A steering motor's shelf hangs between the two welded walls of a robot's tub, bears on one of them and leaves a gap at the other, nominally 1.5 mm but anywhere from 1 to 2 after welding. This piece fills the gap so that the screws don't pull the walls in. The shelf's upright leg is 52 mm wide and 38 high, with an outer bend radius of 9 at its foot, and two M5 screws pass through it 12 and 40 mm from one edge and 27 above the shelf's underside. The fitter puts the piece in from above, in a narrow tub. It is clamped and doesn't move; 200 are needed a year.

Only clamping loads this piece, so flat 5052-H32 sheet, laser cut and tumbled, is enough. The same outline can be cut from 1, 1.5 or 2 mm sheet, and the fitter takes the one that fills the gap. The nominal piece is 1.5.

It is as wide as the leg, 52 mm, so the leg can't rock on it. It starts 10 mm above the shelf's underside, 1 mm clear of the bend, and bears on nearly all of the leg's flat. At the top it runs 15 mm past the leg, which gives fingers something to hold while it goes in from above.

The two holes are 6.6 mm for M5 screws, so they need no careful lining up. The corners have a 3 mm radius.

The part in OpenSCAD (millimetres):

```openscad
// Shelf shim, drawn flat: x runs along the wall, with the leg's edges at 40 and 92; y is the height above the ground, with the shelf's underside at 221.

$fn = 96;

CLEAR_6 = 6.6;
STEER_SHELF_Z = 221;
STEER_SHELF_Y = [40, 92];
STEER_SHELF_LEG = 38;
SHELF_SHIM = 1.5;  // the shelf bears on one side plate; a shim of 1, 1.5 or 2 fills the gap at the other
STEER_SHELF_SCREWS = [for (y = [52, 80]) [y, STEER_SHELF_Z + 27]];
eps = 0.01;


module rectangle(u0, u1, v0, v1, r = 0) {
    offset(r = r)
        offset(delta = -r)
            translate([u0, v0])
                square([u1 - u0, v1 - v0]);
}


module drill(d, depth, points) {
    for (p = points)
        translate([p[0], p[1], -eps])
            cylinder(d = d, h = depth + 2 * eps);
}


difference() {
    linear_extrude(height = SHELF_SHIM)
        rectangle(STEER_SHELF_Y[0], STEER_SHELF_Y[1], STEER_SHELF_Z + 10, STEER_SHELF_Z + STEER_SHELF_LEG + 15, 3);
    drill(CLEAR_6, SHELF_SHIM, STEER_SHELF_SCREWS);
}
```
